A walking toy of up to 320 g pushes itself along with its two hind paws, on smooth tables and hard floors. Without grip the hard plastic paws would only slide. This piece gives each of them a tread.

- The paw's underside is about 43 × 28 mm and curved lengthwise to a radius of 169 mm at its middle, lowest 7 mm ahead of the ankle. From the middle it rises by 0.6° toward each side, for draft.
- The paw is made of two halves, whose seam runs lengthwise down the middle of this surface.
- The tread's running surface must have a radius of 170 mm, so that the paw rolls as the leg swings.
- It fits left and right paws alike: 200,000 a year.
- A child may pick at its edge and pull with 90 N.

The two given radii leave 1 mm for the tread at the paw's middle, and it is as thick everywhere. Under its side edges the paw lies up to 0.13 mm higher, so the rubber is pressed against it until the cement has set. That is enough for grip, and too thin to squirm under a light toy. Nitrile rubber is moulded to the curve, so it lies on the paw without being forced flat and doesn't try to lift at its ends.

The outline is 37.5 × 24.4 mm, a little smaller than the paw's underside, which sets the edge 2 to 3 mm in from the paw's rim. The edge still stands 1 mm proud, and small fingers can reach it. The outline is symmetrical about the paw's length, so one mould serves both feet. The gate must stay off the cemented face.

The sole covers the paw's seam and is cemented to both halves. Over roughly 700 mm² a pull of 90 N averages only 0.13 MPa, but a child peels from the edge, where the stress is far higher. The bond must therefore be proved by test.

The part in CadQuery (millimetres):

```python
"""Sole. The hind paw's rubber tread. The origin is on the ground below the ankle; X points toward the heel, and Y up."""

import cadquery as cq

FORE, HIND = "fore", "hind"
ROCKER_R, ROCKER_AT, SOLE_T = 170, {FORE: -13, HIND: -7}, {FORE: 0, HIND: 1}
SOLE_HALF = [(-23, 0), (-22.4, 4), (-20.7, 7.5), (-17.5, 10.6), (-10, 12.2), (1, 10.6), (9.5, 7.2), (13.5, 3.6), (14.5, 0)]
FAR = 60  # well beyond the sole's sides


def loop(points, count):
    """Samples of the closed cubic spline through the points."""
    n, poles = len(points), points
    for _ in range(24):
        poles = [[(6 * p - a - b) / 4 for p, a, b in zip(points[k], poles[k - 1], poles[(k + 1) % n])] for k in range(n)]
    places = [divmod(n * (k + 0.5) / count, 1) for k in range(count)]
    shares = lambda t: ((1 - t) ** 3, 4 - 6 * t * t + 3 * t ** 3, 1 + 3 * t * (1 + t - t * t), t ** 3)
    return [cq.Vector(*(sum(w * poles[(int(k) + j - 1) % n][i] for j, w in enumerate(shares(t))) / 6 for i in range(2))) for k, t in places]


def plug(plane, outline, start, end, count=32):
    """A smooth outline drawn along the plane's normal."""
    rim = loop(outline, count)
    way = (rim[1] - rim[-1]) * (2 / 3) - (rim[2] - rim[-2]) * (1 / 12)
    return (
        cq.Workplane(plane)
        .workplane(offset=start)
        .spline([*rim, rim[0]], tangents=[way, way], parameters=list(range(count + 1)), scale=False, makeWire=True)
        .extrude(end - start)
    )


axis = (ROCKER_AT[HIND], ROCKER_R)
rocker = (
    cq.Workplane("XY")
    .workplane(offset=-FAR)
    .moveTo(*axis)
    .circle(ROCKER_R)
    .moveTo(*axis)
    .circle(ROCKER_R - SOLE_T[HIND])
    .extrude(2 * FAR)
)
sole = plug("XZ", SOLE_HALF + [(u, -v) for u, v in SOLE_HALF[-2:0:-1]], 1, -5, count=48).intersect(rocker)

result = sole
```
